This part runs lengthwise under a caged drone and is part of what it lands on. Two per drone, 300 a year.

Its ends are bonded into two sockets that open downward, 394 apart between centres, with bores of 3.25 and 11.5 deep. Measured from the sockets' floors, three crossing tubes, 3 across, run below it with their axes 80 down, at the middle and 116 to either side. Clips hold the crossings with the axes 4 apart, and the part must be straight and level there. Its ends should glance off ledges instead of hooking on them.

In a landing at 2.2 m/s the crossings are pushed up by about 18 mm, and it must spring back fully. Overloaded, it should bend and not splinter. It gets wet, and it flies, so grams matter.

The landing imposes a travel, so the material must stand a large elastic bend. Spring-hard 301 stainless tube does, resists water, and bends instead of splintering.

The sockets set 3 mm outside. Taking the whole span as a beam held at both ends, 24·E·c·δ/L² = 24 × 190,000 × 1.5 × 18 / 394² ≈ 790 MPa. With the legs and the neighbouring bows counted in, I expect up to 1,180 MPa. The tube springs back from about 1,350; a drop test must confirm it.

Under a given travel the wall hardly changes the stress. It sets the share of the landing that this bow carries, and its mass. I choose 0.3.

The crown lies 76 below the sockets' floors, which leaves the 4 to the crossing tubes. It stays straight to beyond 130 each way, past the outer crossings. Shoulders at 35° lead up to upright legs, so a ledge slides off. All four bends have a radius of 20, gentle enough for the thin wall and the same for one bending tool.

CAD program (CadQuery, mm):

```python
"""Lower long bow, drawn upside down: z counts downward from the sockets' floors, and x runs lengthwise from the middle."""

import math
import cadquery as cq

ROD_D, BEND_R = 3, 20
UPPER_WALL, LOWER_WALL = 0.2, {"cross": 0.5, "middle": 0.4, "long": 0.3, "slanted": 0.2}  # the lower bows are the landing gear
CROWN_FLAT, CROWN_RISE = 82, 10
CAGE_X, CAGE_Y = 194, 197  # legs of the cross bows, legs of the long bows
LONG_BOW_X = 75
SHOULDER_ANGLE, SHOULDER_RISE = 35, 39
SHOULDER_RUN = SHOULDER_RISE / math.tan(math.radians(SHOULDER_ANGLE))
CAGE_Z = {1: 135, -1: -81.5}  # crowns of the upper and lower cross bows
SLANT_ANGLE = {1: 51, -1: 36}
ROD_PITCH = 4  # where two rods cross
SOCKET_FLOOR = 2.5
SLEEVE_FLOOR = 7
RAIL_Z = 1
RAIL_T = 1.9
RAIL_FACE = {1: RAIL_Z + RAIL_T, -1: RAIL_Z}


def sin(a):
    return math.sin(math.radians(a))


def cos(a):
    return math.cos(math.radians(a))


def symmetric(half):
    """A whole outline from its half at positive x."""
    return [*half, *[(-p[0], *p[1:]) for p in reversed(half)]]


def slant_reach(level):
    """From the rail to the crown of a slanted bow, which passes just inside the cross bows' shoulders."""
    shoulder = abs(CAGE_Z[level] - RAIL_FACE[level]) - SHOULDER_RISE
    inside = (CAGE_X - LONG_BOW_X) * sin(SHOULDER_ANGLE) + shoulder * cos(SHOULDER_ANGLE) - ROD_PITCH
    return inside / sin(SHOULDER_ANGLE + SLANT_ANGLE[level])


def bow_size(kind, level):
    """Half the span and the height of a bow, on its centre line."""
    crown = abs(CAGE_Z[level] - RAIL_FACE[level]) - SOCKET_FLOOR
    return {"long": (CAGE_Y, crown - ROD_PITCH), "slanted": (CAGE_Y, slant_reach(level) - SLEEVE_FLOOR)}.get(kind, (CAGE_X, crown))


def bow_corners(kind, level):
    """Foot, knee and crest of each side, on the centre line."""
    half, height = bow_size(kind, level)
    crest = [(half - SHOULDER_RUN, height)]
    if (kind, level) == ("cross", -1):
        crest = [(half - SHOULDER_RUN * (1 - CROWN_RISE / SHOULDER_RISE), height - CROWN_RISE), (CROWN_FLAT, height)]
    return symmetric([(half, 0), (half, height - SHOULDER_RISE), *crest])


def bow_wall(kind, level):
    return UPPER_WALL if level > 0 else LOWER_WALL[kind]


kind = "long"
level = -1

corners = bow_corners(kind, level)
path = cq.Wire.makePolygon([(x, 0, z) for x, z in corners]).fillet(BEND_R)

result = (
    cq.Workplane("XY", origin=(corners[0][0], 0, 0))
    .circle(ROD_D / 2)
    .circle(ROD_D / 2 - bow_wall(kind, level))
    .sweep(path)
)
```
